A robot's waist drive stands upright with its electronics on top. A lid has to cover them and let the cables of both legs through.

Measured from the shoulder of the drive's case, upward:
- The case is Ø104, with a centring spigot Ø93.85 × 1.5 mm and four M2.5 threads on a 99 mm circle.
- Keep 13 mm clear above the shoulder over the middle 86 mm, for sockets. A battery shelf lies 20 mm up. Two of its screw heads hang down to 16.5 mm, 45 mm from the axis, one on the side of the drive's plug and one opposite.
- The leg cables, a bundle 8 mm thick, run down the axis and twist ±135°. A nylon bush for an 18 mm hole guides them.
- The drive's own 16 mm wide plug comes in from one side, midway between two of the threads.
- No load beyond handling; dry indoor air.
- 150 a year.

The lid carries nothing, so 6061 is strong enough, and at 150 a year a turned part needs no tool. It is a shallow cup of Ø103.6, just inside the case's outline.

Its 94 mm bore drops over the spigot and leaves a rim 4.8 mm thick, with the four screws in the middle of it. The rim's top is set down 3 mm under the lid's edge, so the 2.5 mm high heads do not stand out. The inner ceiling is 14 mm above the shoulder, which clears the sockets. The lid ends at 15.5 mm, 1 mm under the shelf's screw heads.

The roof is 1.5 mm thick over the middle 84 mm, where the 18 mm hole holds the bush. A notch 17 mm wide through the rim lets the plug in from the side. It is milled after turning, and the lid is then anodised.

CAD program (CadQuery, mm):

```python
"""Waist cap. Both legs' cables come down through its middle.

Drawn upside down, from the drive's output face at z = 0: the case's shoulder lies at z = -59.5, and up in the robot is -Z.
"""

import cadquery as cq

CLEARANCE = 2.9
LEAD_IN = 0.5
CORNER = 4.2  # inside corners of pockets, for an 8 mm cutter

back = -61
end = -74.5
cap_floor = 1
screw = 2.5  # of cap and board
notch = 17  # width of the cable notch
cap_step = 3  # round the cap's end, for the heads of its screws

drive_d = 104
bore = 94  # outside of the stator
cap_screws = 4

SPIGOT = 1.5
CAP_CROWN = (84, 0.5)  # the last of the steps on a hip cap: diameter, height
CAP_BUSH = (18, 15)  # round the trunk in the waist's cap: hole, bore

d = drive_d - 0.4
mouth, step, floor = back + SPIGOT, end + cap_step, end + cap_floor

# diameter, z
cap_profile = [
    (0, end - CAP_CROWN[1]),
    (CAP_CROWN[0] - 1, end - CAP_CROWN[1]),
    (CAP_CROWN[0], end),
    (bore - 3, end),
    (bore - 1, end + 1),
    (bore - 1, step),
    (d - 1, step),
    (d, step + LEAD_IN),
    (d, mouth - 0.3),
    (d - 0.6, mouth),
    (bore, mouth),
    (bore, floor + 2 * cap_step - 2),
    (bore - 2 * screw - 2, floor),
    (0, floor),
]
cap = (
    cq.Workplane("XZ")
    .polyline([(diameter / 2, z) for diameter, z in cap_profile])
    .close()
    .revolve(360, (0, 0, 0), (0, 1, 0))
)

# The cable notch in the cap's rim
inner = bore / 2 - 9
notch_box = (
    cq.Workplane("XY", origin=(inner, 0, floor))
    .box(drive_d - inner, notch, -floor, centered=(False, True, False))
    .edges("|Z")
    .fillet(CORNER)
)

# Clearance holes
screw_holes = (
    cq.Workplane("XY", origin=(0, 0, step))
    .polarArray((drive_d + bore) / 4, 45, 360, cap_screws)
    .circle(CLEARANCE / 2)
    .extrude(mouth - step)
)

bush_hole = (
    cq.Workplane("XY", origin=(0, 0, end - 5))
    .circle(CAP_BUSH[0] / 2)
    .extrude(10)
)

result = cap.cut(notch_box).cut(screw_holes).cut(bush_hole)
```
